- Covers the steering column of a stand-on vehicle and backs its control panel. Rain, sun, knocks from knees.
- Datum: tiller axis, and the top of the steel tower under this part.
- Tiller base, 190 across, sits on top. Its hub Ø64 and four M8 on 120 pass down to the tower, and the driver's pull on the tiller goes that way.
- Behind it a stiff panel, 540 × 238, slopes down 42° from a line 143 behind the axis. Through it come a display body 300 × 140, three switches 30 across with fixing rings, and an antenna stud with a 17 mm nut. The panel is glued to the cowl and held by nothing else; with all that it carries it weighs about 4 kg.
- Below, it passes through an opening in the hood: 581 wide, front edge bowed by 68 in plan and 194 ahead of the axis, where the hood is 150 below the datum; from there the hood rises 13° to a ridge 170 behind the axis, then falls 42° as the panel does. An inset glued on the hood leaves 2 less on each side: 577 wide.
- 150 a year.

This is a large, closed hood-like shape in small numbers: vacuum-formed ABS, 4 mm, painted. The tower carries the tiller's load, but a panel that is only glued on hangs on the cowl alone. The tower's top is 270 wide and ends 68 behind the axis. A driver who leans on the switches with 300 N, at a lever of 164 mm from that edge, would then put 49 N m into the cowl's flat top: 68 MPa in a strip 270 wide and 4 thick, where ABS yields at about 40. The side walls take a share, but too little to count on. So the tower's designer is asked for two steel arms, 30 × 6 on edge, each with a flat foot welded on, 6 thick and tapped M6, which lies under the slope and is screwed to the panel by an M6, 205 from the middle and 175 down from the slope's top edge. The panel's designer is asked for a hole of 6.6 over each foot; the screw's head is bedded in polyurethane against rain. Each M6 passes the slope in a steel sleeve 12 × 6.4 and 4 long, in a 13 mm hole, so that it does not squeeze the ABS. With both arms in place, the cowl need only keep its shape.

Every wall leans so that it leaves the plug: 22° in front, 5° behind and 3° at the sides. Edges are rounded to R9 so the sheet thins less there. Thin it does: the cowl's skin has about 1.9 times the area of its plan, so below the top a 4 mm sheet comes out nearer 2 than the 4 drawn. If the front of the first cowl gives under a knee, start from 6 mm sheet and mill the top back to 4. The bowed front stiffens the widest wall. Its foot ends about 35 mm below the hood's surface in front, so the cut edge is hidden.

The top is flat and lies between tiller base and tower. Bare ABS creeps under the squeeze of the tiller's four screws, most of all in the sun, and they would slacken. So each screw passes the top in a steel sleeve 16 × 8.4 and 4 long, in a hole of 17, and the sleeves take the screws' force and the tiller's pull. A bead of polyurethane seals the top against base and tower.

All openings are routed after forming, in two set-ups: one for the top, one for the 42° slope. They are wider than what passes: 66 for the hub, 17 for the sleeves of the M8 screws, 13 for those of the two arms, 52 round each switch, 28 for the antenna and 306 × 146 for the display. The panel locates those units, and the cowl never fights it.

The model, in build123d:

```python
"""Cowl, drawn where it sits in the vehicle: x to the left, y to the rear, z up from the floor. The brief's datum is at (0, 915, 1252)."""

import functools
import math
from build123d import *

REAR_SLOPE = 42
COWL_HALF, COWL_Z, COWL_FRONT, COWL_BOW, COWL_LEAN = 284, (1066, 1256), 710, 62, 22
COWL_BACK, COWL_END, COWL_T, COWL_DRAFT = 1058, 1228, 4, 3  # the draft of its sides
EDGE_R = 9
SWITCH_ROOM = 52
CONSOLE_SWITCHES = [(side * 205, v) for side, v in ((1, 110), (-1, 110), (-1, 48))]  # stop, mode key and reset
DISPLAY_BODY = (300, 140, 42)
DISPLAY_V = 120
ANTENNA_AT = (248, 45)
ANTENNA_ROOM = 28
ARM_SCREWS = [(side * 205, 175) for side in (1, -1)]  # from the panel into the tower's two arms
ARM_SLEEVE_ROOM = 13  # for steel sleeves 12 x 6.4, 4 long
TILLER_Y = 915
BASE_HUB = (64, -40)
BASE_BOLTS = 120
BASE_SLEEVE_ROOM = 17  # for steel sleeves 16 x 8.4, 4 long, which keep the screws' force off the ABS


def sin(angle):
    return math.sin(math.radians(angle))


def cos(angle):
    return math.cos(math.radians(angle))


def tan(angle):
    return math.tan(math.radians(angle))


def polar(radius, count, first=0, centre=(0, 0)):
    """Points evenly spaced on a circle."""
    return [(centre[0] + radius * cos(first + 360 * k / count), centre[1] + radius * sin(first + 360 * k / count)) for k in range(count)]


DOWN = (Align.CENTER, Align.CENTER, Align.MAX)
CONSOLE = Pos(0, COWL_BACK, COWL_Z[1]) * Rot(-REAR_SLOPE, 0, 0)
TILLER = Pos(0, TILLER_Y, COWL_Z[1])


def outline(points, radius=0):
    """A sketch through corners; a corner's third number, or else radius, rounds it."""
    corners = [p[:2] for p in points]
    if sum(a[0] * b[1] - a[1] * b[0] for a, b in zip(corners, corners[1:] + corners[:1])) < 0:
        corners.reverse()
    with BuildSketch() as shape:
        Polygon(*corners, align=None)
        for x, y, *own in points:
            if r := own[0] if own else radius:
                fillet(shape.vertices().sort_by_distance((x, y, 0))[0], r)
    return shape.sketch


def oblong(x0, x1, y0, y1, radius=0):
    return outline([(x0, y0), (x1, y0), (x1, y1), (x0, y1)], radius)


def prism(sketch, low, high, frame=Location()):
    """A sketch extruded from low to high along a frame's z."""
    with BuildPart() as body:
        with BuildSketch(Plane(frame).offset(low)):
            add(sketch)
        extrude(amount=high - low)
    return body.part


def drill(d, points, top, depth, frame=Location()):
    """Holes in the part being built, at points of a frame, from z = top downward."""
    with Locations(*[frame * Pos(x, y, top) for x, y in points]):
        Cylinder(d / 2, depth, align=DOWN, mode=Mode.SUBTRACT)


@functools.cache
def cowl_body(wall=0, foot=COWL_Z[0]):
    """The bowed, raked cowl as a solid; with a wall, the room inside it."""
    with BuildPart() as body:
        for z in (foot, COWL_Z[1] - wall):
            half = COWL_HALF - wall + (COWL_Z[1] - 80 - z) * tan(COWL_DRAFT)
            front = COWL_FRONT + wall / cos(COWL_LEAN) + (z - COWL_Z[0]) * tan(COWL_LEAN)
            back = COWL_END - wall - (z - COWL_Z[0]) * tan(5)
            corner = front + COWL_BOW - wall / 3
            with BuildSketch(Plane.XY.offset(z)):
                with BuildLine():
                    ThreePointArc((-half, corner), (0, front), (half, corner))
                    Polyline((half, corner), (half, back), (-half, back), (-half, corner))
                make_face()
        loft(ruled=True)
        split(bisect_by=Plane(CONSOLE).offset(-wall), keep=Keep.BOTTOM)
        fillet(body.edges().filter_by(lambda e: e.center().Z > foot + 1), EDGE_R - wall)
    return body.part


def display_window(gap):
    w, h = DISPLAY_BODY[0] / 2 + gap, DISPLAY_BODY[1] / 2 + gap
    return oblong(-w, w, DISPLAY_V - h - 8, DISPLAY_V + h - 8, 6 + gap)


with BuildPart() as cowl:
    add(cowl_body())
    add(cowl_body(COWL_T, COWL_Z[0] - 10), mode=Mode.SUBTRACT)
    drill(BASE_HUB[0] + 2, [(0, 0)], 1, 8, TILLER)
    drill(BASE_SLEEVE_ROOM, polar(BASE_BOLTS / 2, 4, 45), 1, 8, TILLER)
    drill(ANTENNA_ROOM, [ANTENNA_AT], 1, 8, CONSOLE)
    drill(SWITCH_ROOM, CONSOLE_SWITCHES, 1, 8, CONSOLE)
    drill(ARM_SLEEVE_ROOM, ARM_SCREWS, 1, 8, CONSOLE)
    add(prism(display_window(3), -8, 1, CONSOLE), mode=Mode.SUBTRACT)

result = cowl.part
```
